Design the rigid internal gear of a strain wave gearhead with ratio 50. It is clamped between a housing in front and a motor adapter behind. The datum is its front face.

- Cup inside it: 100 thin involute stub teeth, module 0.5, pressure angle 14.5°, 0.91 mm thick at their Ø50 roots, tips Ø51.6 while round. An oval cam lifts them 0.44 mm at two opposite places. The teeth should engage 0.6 mm.
- Housing: Ø87 outside; bore Ø58 H6, at least 5 mm free; eight M4 threads on Ø72 from 15°, for M4 x 16 screws reaching 9.5 mm in. The gear must run true to this bore.
- Adapter: face 11 mm behind the datum; bore Ø58 H7, 5.3 deep; four M4 x 40 screws on Ø72 from 30°, reaching 7 mm in.
- All three keep one angular position, at 75° on Ø72.
- An O-ring, 58 x 1.5, sits round each spigot, in a rebate in the neighbour's face, Ø62.5 and 1.2 mm deep.
- Peak torque 56 N m, in grease.
- 1,200 a year.

Ratio 50 from a 100-tooth cup asks for two more teeth here, so 102. A hob cannot work inside a ring this small; a broach can, and cuts every gap in one pass, which 1,200 rings a year justify. It must run straight through. The spigots are therefore bored to Ø54, wider than the tooth gaps at Ø52.6.

The lifted cup tips reach 26.24 mm radius. For 0.6 mm of engagement the ring's tips stand at 25.64 mm. Each gap follows the path of the moving cup tooth.

The blank is turned from 42CrMo4 at 30 HRC, which still cuts well. The front spigot is 0.01 mm over the housing's bore, to centre the teeth. The rear one is 0.02 mm under the adapter's, so that it slips in.

Eight screw heads are sunk 4.5 mm from behind. At 5 kN each they hold 8 x 5,000 x 0.15 x 0.036 = 216 N m by friction. A Ø3 hole takes one dowel for both neighbours.

The part in FreeCAD (millimetres):

```python
"""Circular spline 20. The rigid internal gear: the black band."""

import math
import FreeCAD as App
import Part
from FreeCAD import Vector

SIZES = dict(  # name=(size 20, size 14)
    # Housing
    register_d=(58, 39),                 # one bore centres nose and circular spline
    register_l=(5, 4),
    screw_circle=(72, 49),
    ring_screw=((4, 16), (3, 12)),
    ring_screw_in=(9.5, 6),
    # Nose and cross roller bearing
    throat_d=(54, 36.6),                 # clears the cup
    # Strain wave gear
    band_d=(87, 59),
    band_l=(11, 9.5),
    module=(0.5, 0.3),
    cup_teeth=(100, 120),
    pressure_angle=(14.5, 20),
    wave=(0.44, 0.26),                   # what the cam lifts the rim over the balls
    cup_bore=(49, 34),
    cup_rim=(0.5, 0.35),                 # under the teeth
    dowel_d=(3, 2),
    # Motor adapter; size 14 has it in two pieces
    adapter_screw=((4, 40), (3, 12)),
)
EDGE, LEAD = 0.5, 0.3                    # chamfers of outer edges, and of hidden ends and mouths
FIT = 0.02
SNUG = 0.01                              # what the loading plug, and the spigots that centre the gear, are larger than their bores
MORE_TEETH = 2                           # what the ring has more than the cup
HOB_DEPTH, TOOTH_H = 1.25, 1.6           # in modules, from the cup's roots to the hob's pitch line and to the tips
THINNING = 0.4
MESH_DEPTH, TIP_ROOM = 1.2, 0.15         # in modules: how deep the teeth engage, and the room over the cup's tips
PRELOAD = 0.01                           # the rim over the balls is sprung so far into the ring, which leaves the teeth no play
CASE_SCREWS, ADAPTER_SCREWS = 8, 4
RING_SCREW_ANGLE = 15
ADAPTER_SCREW_ANGLE = 30
RING_DOWEL_ANGLE = 75
INPUT_ANGLE = 18                         # of the cam's long axis, at which the collar's screw faces the access hole
CLEARANCE = {2.5: 2.9, 3: 3.4, 4: 4.5, 5: 5.5, 6: 6.6}
COUNTERBORE = {2.5: 5, 3: 6, 4: 8, 5: 9, 6: 11}


class Gearhead:
    """One column of SIZES, and what follows from it."""

    def __init__(self, column):
        size = {name: pair[column] for name, pair in SIZES.items()}
        self.register_d = size["register_d"]
        self.register_l = size["register_l"]
        self.screw_circle = size["screw_circle"]
        self.ring_screw = size["ring_screw"]
        self.ring_screw_in = size["ring_screw_in"]
        self.throat_d = size["throat_d"]
        self.band_d = size["band_d"]
        self.band_l = size["band_l"]
        self.module = size["module"]
        self.cup_teeth = size["cup_teeth"]
        self.pressure_angle = size["pressure_angle"]
        self.wave = size["wave"]
        self.cup_bore = size["cup_bore"]
        self.cup_rim = size["cup_rim"]
        self.dowel_d = size["dowel_d"]
        self.adapter_screw = size["adapter_screw"]
        self.ring_teeth = self.cup_teeth + MORE_TEETH
        self.ring_gap_angle = INPUT_ANGLE + 180 / self.ring_teeth  # a tooth of the ring stands on the cam's long axis
        self.root_r = self.cup_bore / 2 + self.cup_rim
        self.tip_r = self.root_r + TOOTH_H * self.module
        self.shift = self.root_r / self.module + HOB_DEPTH - self.cup_teeth / 2
        self.ring_tip_r = self.tip_r + self.wave - MESH_DEPTH * self.module


LARGE = Gearhead(0)


def chamfered(corners):
    """(radius, z) points of a closed half section from its corners (diameter, z) or (diameter, z, chamfer)."""
    plain, points = [(c[0] / 2, c[1]) for c in corners], []
    for k, (corner, here) in enumerate(zip(corners, plain)):
        if len(corner) == 2:
            points.append(here)
            continue
        for other in (plain[k - 1], plain[(k + 1) % len(plain)]):
            share = corner[2] / math.dist(here, other)
            points.append((here[0] + (other[0] - here[0]) * share, here[1] + (other[1] - here[1]) * share))
    return points


def half_section(corners):
    points = [Vector(r, 0, z) for r, z in chamfered(corners)]
    return Part.Face(Part.makePolygon(points + points[:1]))


def circle_angles(count, start):
    return [start + 360 * k / count for k in range(count)]


def on_circle(diameter, count, start, z=0):
    return [Vector(*polar(diameter / 2, math.radians(a)), z) for a in circle_angles(count, start)]


def head_sunk(thickness, screw, screw_in):
    """Depth of the counterbore that lets a screw enter the next piece so far."""
    return thickness + screw_in - screw[1]


def polar(r, angle):
    return r * math.cos(angle), r * math.sin(angle)


def half_tooth(g, r):
    """Half the angle that a cup's involute tooth fills at radius r, in radians."""
    angle = math.radians(g.pressure_angle)
    here = math.acos(g.cup_teeth * g.module / 2 * math.cos(angle) / r)
    return (math.pi / 2 + 2 * g.shift * math.tan(angle) - THINNING) / g.cup_teeth + math.tan(angle) - angle - math.tan(here) + here


def in_mesh(g, r, phase):
    """Radius, and angle from the middle of its gap in the ring, of the flank's point r on a tooth that stands phase from the cam's long axis."""
    rim_r, wave = g.root_r - g.cup_rim / 2, g.wave - PRELOAD
    sway, (x, y) = wave * math.sin(2 * phase) / rim_r, polar(r, half_tooth(g, r))
    out, across = polar(math.hypot(x - rim_r, y), math.atan2(y, x - rim_r) + 1.5 * sway)  # the tooth leans with the oval rim
    out += rim_r + wave * math.cos(2 * phase)
    return math.hypot(out, across), math.atan2(across, out) + phase * MORE_TEETH / g.ring_teeth - sway / 2


def ring_flank(g):
    """Five points up one side of a ring's gap on +X: the envelope of a cup's tooth over the balls, as the wave passes."""
    def widest(r):
        tip = max(g.tip_r, r - g.wave + 2 * PRELOAD)
        swept = (in_mesh(g, g.root_r + (tip - g.root_r) * k / 60, math.radians(phase / 2)) for k in range(61) for phase in range(180))
        return max(angle for radius, angle in swept if radius >= r)
    foot, top = g.ring_tip_r - 0.05 * g.module, g.tip_r + g.wave + TIP_ROOM * g.module
    return [polar(r, widest(r)) for r in (foot + (top - foot) * k / 4 for k in range(5))]


def tooth_gap(side):
    other = [Vector(x, -y, 0) for x, y in side]
    side = [Vector(x, y, 0) for x, y in side]
    return Part.Face(Part.Wire([
        Part.Arc(side[0], side[1], side[2]).toShape(),
        Part.Arc(side[2], side[3], side[4]).toShape(),
        Part.makeLine(side[4], other[4]),
        Part.Arc(other[4], other[3], other[2]).toShape(),
        Part.Arc(other[2], other[1], other[0]).toShape(),
        Part.makeLine(other[0], side[0]),
    ]))


def circular_spline_section(g):
    """The blank, bored to the tips of the teeth; z = 0 is the face toward the housing."""
    slip, snug, tips = g.register_d - FIT, g.register_d + SNUG, 2 * g.ring_tip_r
    rear, front = -g.band_l - g.register_l, g.register_l
    return [(g.throat_d, rear), (slip, rear, EDGE), (slip, -g.band_l), (g.band_d, -g.band_l, LEAD), (g.band_d, 0, LEAD), (snug, 0),
            (snug, front, EDGE), (g.throat_d, front), (g.throat_d, 0), (tips, 0, LEAD), (tips, -g.band_l, LEAD), (g.throat_d, -g.band_l)]


g = LARGE
origin, axis = Vector(0, 0, 0), Vector(0, 0, 1)

m, gap = g.ring_screw[0], tooth_gap(ring_flank(g))
section = half_section(circular_spline_section(g))
section = section.rotated(origin, axis, g.ring_gap_angle)  # the seam of the bore falls into a gap
ring = section.revolve(origin, axis, 360)

holes = []
for p in on_circle(g.screw_circle, CASE_SCREWS, RING_SCREW_ANGLE, -g.band_l):
    holes.append(Part.makeCylinder(CLEARANCE[m] / 2, g.band_l, p))
    holes.append(Part.makeCylinder(COUNTERBORE[m] / 2, head_sunk(g.band_l, g.ring_screw, g.ring_screw_in), p))
for p in on_circle(g.screw_circle, ADAPTER_SCREWS, ADAPTER_SCREW_ANGLE, -g.band_l):
    holes.append(Part.makeCylinder(g.adapter_screw[0] / 2, g.band_l, p))
for p in on_circle(g.screw_circle, 1, RING_DOWEL_ANGLE, -g.band_l):
    holes.append(Part.makeCylinder(g.dowel_d / 2, g.band_l, p))
ring = ring.cut(holes)

gap = gap.extrude(Vector(0, 0, -g.band_l))
ring = ring.cut([gap.rotated(origin, axis, a) for a in circle_angles(g.ring_teeth, g.ring_gap_angle)])

result = ring
Part.show(result)
```
